- Seals one end of an upright sight tube, and joins it to a hose. The tube stands behind a window in a panel, and the same piece must fit both ends.
- Datum: the tube's axis, level with the middle of the window, which is 104 mm high.
- Tube: glass, 15 mm outside, 10 mm inside, ending 63 mm from the datum. It must not be squeezed or bent. An O-ring of 15 × 2 mm seals on its outside.
- Panel: its inner face is 13 mm in front of the axis.
- Support: a steel plate 18 mm behind the axis, ending 65 mm from the datum. Two M4 screws pass through it, 7 mm either side of the axis and 59 mm from the datum.
- Hose fitting: G1/4, 8 mm long, 17 mm across flats, pointing backward.
- Coolant at 100 °C and 3 bar.
- 8,000 a year.

It needs a precise O-ring groove and three threads, so I machine it from brass C360, sawn from 25 × 30 mm bar in 34 mm lengths. Brass cuts fast and stands hot coolant.

The mouth lies 53 mm from the datum, just outside the window. The socket is 15.4 mm wide and 10.3 mm deep. The tube enters 10 mm, so it floats with 0.3 mm at its end and 0.2 mm all round. The 18.2 mm groove squeezes the 2 mm ring by 0.4 mm, or 20%. A 45 degree lead-in guides the tube.

The hose port is 23 mm from the mouth. The fitting's corners then pass the support plate's edge by 1.2 mm.

At 3 bar the tube's 177 mm² pushes the end away with 53 N, which the two M4 screws hold easily. The front face stays 1 mm behind the panel, so the panel never presses on the assembly.

CAD program (CadQuery, mm):

```python
"""Glass end. The origin is the middle of its mouth; the brief's datum lies at z = 53, and the panel toward +y."""

import cadquery as cq

G14 = 13.16
G14_DRILL = 11.8
G14_DEEP = 12
GLASS_IN = 10
GLASS_FLOAT = 0.3
BLOCK_W, BLOCK_H, BLOCK_L, GLASS_AXIS, GLASS_PORT, GLASS_WAY = 25, 30, 34, 18, 23, 9
SOCKET_D, SOCKET_LEAD, SOCKET_GROOVE, SOCKET_GROOVE_Z, SOCKET_GROOVE_W = 15.4, 0.5, 18.2, 3, 2.65  # for an O-ring 15 x 2
BLOCK_SCREW_X, BLOCK_SCREW_Z, BLOCK_TAP, BLOCK_PILOT = 7, 6, 7, 9


def turned(*points):
    """A body of revolution about z, from its (radius, z) outline."""
    return cq.Workplane("XZ").polyline(points).close().revolve(360, (0, 0, 0), (0, 1, 0))


def tapped(d, deep, drill, depth):
    """A thread of diameter d over a 118 degree drill's hole, going in along +y from the origin."""
    return turned(
        (0, 0),
        (0, -depth - 0.3 * drill),
        (drill / 2, -depth),
        (drill / 2, -deep),
        (d / 2, -deep),
        (d / 2, 0),
    ).rotate((0, 0, 0), (1, 0, 0), 90)


# the glass's socket with its lead-in and groove, and the way on to the port
socket = turned(
    (0, 0),
    (0, -GLASS_PORT - 0.3 * GLASS_WAY),
    (GLASS_WAY / 2, -GLASS_PORT),
    (GLASS_WAY / 2, -GLASS_IN - GLASS_FLOAT),
    (SOCKET_D / 2, -GLASS_IN - GLASS_FLOAT),
    (SOCKET_D / 2, -SOCKET_GROOVE_Z - SOCKET_GROOVE_W),
    (SOCKET_GROOVE / 2, -SOCKET_GROOVE_Z - SOCKET_GROOVE_W),
    (SOCKET_GROOVE / 2, -SOCKET_GROOVE_Z),
    (SOCKET_D / 2, -SOCKET_GROOVE_Z),
    (SOCKET_D / 2, -SOCKET_LEAD),
    (SOCKET_D / 2 + SOCKET_LEAD, 0),
)
port = tapped(G14, G14_DEEP, G14_DRILL, GLASS_AXIS + 3).translate((0, -GLASS_AXIS, -GLASS_PORT))
screw = tapped(4, BLOCK_TAP, 3.3, BLOCK_PILOT)

end = (
    cq.Workplane("XY", origin=(0, BLOCK_H / 2 - GLASS_AXIS, -BLOCK_L))
    .box(BLOCK_W, BLOCK_H, BLOCK_L, centered=(True, True, False))
    .cut(socket)
    .cut(port)
)
for x in (-BLOCK_SCREW_X, BLOCK_SCREW_X):
    end = end.cut(screw.translate((x, -GLASS_AXIS, -BLOCK_SCREW_Z)))

result = end
```
